At each end of a sensor lift's sliding bar, a stiffening rail has to be held off the bar so that the two bend together. The same part stops the bar at the end of its travel. Measure from the bar's outer face, on its centreline.
- Bar: 31.75 wide, 7.94 thick, with two M5 threads 10 apart along it.
- Rail: its back lies flat at 12.4 out. The M5 screws pass through rail and part into the bar, tightened to 4 N m.
- Up to 850 N acts along the bar between rail and bar.
- A plastic guide wraps the bar. Its end is 40 wide up to 4.1 out, and 64 wide below -0.5. The stop takes 750 N against it.
- Length along the bar: at most 22.
- Salt water; bar, rail and screws are stainless steel 316. 240 a year.

The part is a spacer, a key and a stop, each with its own face, so I mill it from 6061-T6 and anodise it. Beside stainless steel in salt water, aluminium corrodes wherever the anodising is scratched. So the seams at bar and rail are sealed with jointing compound once the screws are tight; between the faces it would cost friction.

The plate is 58 × 20 mm and 8.5 thick. A groove 31.9 wide and 3.5 deep fits over the bar's edges, so the clamp can't turn. From its back a boss 16 mm wide rises to 12.4 mm and seats the rail. Both M5 screws run through the boss and clamp rail, part and bar in one stack. At 4 N m each gives about 4,000 N, so two hold 1,600 N by friction at 0.2, against 850 from the rail. At the stop another 750 N can pass from the part into the bar through the same face. That makes 1,600 N and leaves friction no margin. If the part slips, it shifts 0.5 mm at most before the screws bear in their 5.5 mm holes. Two M5 threads of 14.2 mm² then carry 56 MPa in shear, so the stop still holds. But while the part slips, the rail stiffens the bar less. Only off the stop does friction hold the rail's 850 N with a margin, 1.9 times over.

The ears beside the groove reach ±29 mm and 3.5 mm below the bar's face, so they land on the guide's flange as well as on its body. That is about 200 mm² of contact, or 4 MPa on the plastic at 750 N.

The model, in build123d:

```python
"""Bar clamp. Its boss stands the cable rail off the bar, and its ears are the bar's hard stop at the guide."""

from build123d import *

CLEAR = {3: 3.4, 4: 4.5, 5: 5.5, 6: 6.6}  # ISO 273 medium
WEB_X = 50
BAR_W = 31.75
BAR_T = 7.938
LINER_T = 3
FACE_PLAY = 0.15
BAR_IN = WEB_X + LINER_T + FACE_PLAY
BAR_OUT = BAR_IN + BAR_T
BAR_CLAMP_W, BAR_CLAMP_H, BAR_CLAMP_BACK, BAR_CLAMP_GRIP, BAR_CLAMP_R, BAR_CLAMP_EAR = 58, 20, 5, 3.5, 6, 23
BAR_SEAT_W = BAR_W + 0.15
RAIL_ROOT = 73.5
RAIL_SCREW_PITCH = 10
BAR_BOSS_W, BAR_BOSS_H, BAR_BOSS_R, BAR_EAR_HOLE = 16, RAIL_ROOT - BAR_OUT, 0.762, 4  # the boss's root has the cutter's radius
LEAD_IN = 0.5
UP = (Align.CENTER, Align.CENTER, Align.MIN)


def outline(corners, plane=Plane.XY):
    """A polygon on a plane; a third number rounds its corner."""
    with BuildSketch(plane) as shape:
        Polygon(*[c[:2] for c in corners], align=None)
        for c in corners:
            if len(c) > 2:
                fillet(shape.vertices().sort_by_distance((c[0], c[1], 0))[0], c[2])
    return shape.sketch


def mirrored(half):
    """The corners of one half, then those of the other."""
    return [*half, *[(-c[0], *c[1:]) for c in reversed(half)]]


with BuildPart() as clamp:
    with BuildSketch(Plane.XY.offset(-BAR_CLAMP_GRIP)):
        RectangleRounded(BAR_CLAMP_W, BAR_CLAMP_H, BAR_CLAMP_R)
    extrude(amount=BAR_CLAMP_GRIP + BAR_CLAMP_BACK)
    Box(BAR_BOSS_W, BAR_CLAMP_H, BAR_BOSS_H, align=UP)
    roots, tops = clamp.edges().filter_by(Axis.Y).filter_by_position(Axis.X, -BAR_BOSS_W, BAR_BOSS_W).group_by(Axis.Z)
    fillet(roots, BAR_BOSS_R)
    chamfer(tops, LEAD_IN)
    seat = BAR_SEAT_W / 2
    extrude(outline(mirrored([(seat, 0), (seat, LEAD_IN - BAR_CLAMP_GRIP), (seat + LEAD_IN, -BAR_CLAMP_GRIP)]), Plane.XZ), BAR_CLAMP_H, both=True, mode=Mode.SUBTRACT)
    with GridLocations(0, RAIL_SCREW_PITCH, 1, 2):
        Hole(CLEAR[5] / 2)
    with GridLocations(2 * BAR_CLAMP_EAR, 0, 2, 1):
        Hole(BAR_EAR_HOLE / 2)

result = clamp.part
```
